- Job: ties the left and right posts of a vending kiosk's welded frame. Three stand at floor level, one at the top rear.
- Posts: square, 40 mm wide, with inner faces 967 mm apart. The rail fills the gap between them.
- Supports: the floor rails rest on two castor skids, whose upright flanges touch them 280 and 390 mm either side of the middle. The castors are centred under the skids, 335 mm either side of the middle.
- Load: 1,500 N down at each end. This is a 450 kg kiosk over six posts, doubled for an uneven floor. The condensing unit adds up to 250 N, centred 265 mm from the middle.
- Outer sheets are welded to the frame, so rail and post faces should lie flush.
- Indoors, with occasional damp.
- 800 a year.

The ends hang out past the castors. Each castor stands midway between its skid's flanges, so both flanges press up equally and the rail works hardest between the skids. From the castor to the post is 483.5 − 335 = 148.5 mm, which gives 1,500 N × 148.5 mm = 223 N m.

I choose 40 × 40 × 3 mm square steel tube. With its rounded corners the section modulus is about 4,900 mm³, so the stress is 46 MPa, far below the 235 MPa yield of S235. The condensing unit's 250 N adds nothing to this, because it presses down between the castors and bends the rail the other way.

The 40 mm size matches the posts, so the faces are flush and sheets can be welded straight across. The 3 mm wall is easy to weld without burning through.

The rail is a plain saw cut, 967 mm long and square at both ends. It has no holes, so all four are alike and none can be fitted the wrong way round.

CAD program (CadQuery, mm):

```python
"""Cross rail."""

import cadquery as cq

WIDTH = 1050
SKIN = 1.5
SIDE = WIDTH / 2
TUBE, TUBE_WALL = 40, 3  # square tube of the frame
POST_X = SIDE - SKIN - TUBE / 2
SPAN = 2 * POST_X - TUBE


def box_tube(w, h, length):
    """Rectangular steel tube along z."""
    bore = (
        cq.Workplane("XY")
        .box(w - 2 * TUBE_WALL, h - 2 * TUBE_WALL, length)
        .edges("|Z")
        .fillet(1)
    )
    return cq.Workplane("XY").box(w, h, length).edges("|Z").fillet(TUBE_WALL + 1).cut(bore)


length = SPAN

result = box_tube(TUBE, TUBE, length)
```
